Beside the opening of a cabinet lies a bay for cables and drive parts. This part closes the bay's front and lines the opening's left edge. The origin is on the opening's edge, at the front and at half height; x runs outward, y back, in mm.

- It fits between two rails, 324 apart in height, and ends before the shell at x = 99.
- A door slides past at y = -4. A pile seal 6 wide is stuck on the part at x = 92, facing the door.
- It is fixed against a frame at y = 54 by two M4 button-head screws at x = 11, 140 above and below the middle. They are driven from the front, and their heads are 7.6 across.
- A strip of 15 light emitters, pitch 20, is taped inside the bay. Lenses 2.6 across look over the opening at y = 6.5.
- Only light knocks from hands occur. Yearly need: 175.

The part needs a front face, a jamb 54 mm deep and something to screw to the frame. One sheet with two bends gives all three, so it is laser-cut from 1.2 mm aluminium, bent and anodised.

The face is 98 mm wide and stops 1 mm before the shell, which leaves a full seat for the pile seal. The foot turns 21 mm outward along the frame and hides behind the face. Each of its 4.5 mm screw holes has an 8 mm hole opposite in the face, through which screw and key both pass.

The 15 beam holes are 3 mm across. Their edges lie 2.6 mm behind the end of the front bend, so bending doesn't pull them oval. A height of 323 mm leaves 0.5 mm above and below to slip the part in.

The part in CadQuery (millimetres):

```python
"""Left cheek. Outward is -x here; y runs back and z up."""

import cadquery as cq

HEIGHT = 424
FOOT_H = 5
MID = FOOT_H + HEIGHT / 2
FIT = 0.5  # gap above the part
CLEAR_M4 = 4.5
RAIL_OFFSET = 183.5
UPPER_Z = MID + RAIL_OFFSET
UPPER_EDGE = 18
RAIL_DEPTH = 54
OPENING_X, FLOOR_Z, ROOF_Z = 208, 59, UPPER_Z - UPPER_EDGE
CHEEK_T, CHEEK_W, CHEEK_FOOT, CHEEK_H = 1.2, 98, 21, ROOF_Z - FLOOR_Z - FIT
KEY_HOLE = 8
BEAM_Y = 6.5
BEAM_D = 3
BEAM_PITCH = 20
BEAM_COUNT = 15
CLEAT_W = 22
FRONT_CLEAT_V = 140
CLEAT_X = OPENING_X + CLEAT_W / 2

side = -1

t, r = CHEEK_T, CHEEK_T
section = [
    (side * x, y)
    for x, y in [
        (CHEEK_W, 0),
        (0, 0),
        (0, RAIL_DEPTH),
        (CHEEK_FOOT, RAIL_DEPTH),
        (CHEEK_FOOT, RAIL_DEPTH - t),
        (t, RAIL_DEPTH - t),
        (t, t),
        (CHEEK_W, t),
    ]
]
screws = [(side * (CLEAT_X - OPENING_X), s * FRONT_CLEAT_V) for s in (1, -1)]

panel = cq.Workplane("XY").polyline(section).close().extrude(CHEEK_H / 2, both=True)
panel = panel.edges("|Z").edges(">>X[-2]").fillet(r)  # inside of the bends
panel = panel.edges("|Z").edges(">X").fillet(r + t)  # outside of the bends

panel = (
    panel.copyWorkplane(cq.Workplane("XZ"))
    .pushPoints(screws)
    .hole(KEY_HOLE, t)  # for the hexagon key
    .copyWorkplane(cq.Workplane("XZ", origin=(0, RAIL_DEPTH - t, 0)))
    .pushPoints(screws)
    .hole(CLEAR_M4, t)
    .copyWorkplane(cq.Workplane("YZ", origin=(0, BEAM_Y, 0)))
    .rarray(1, BEAM_PITCH, 1, BEAM_COUNT)
    .hole(BEAM_D, t)
)

result = panel
```
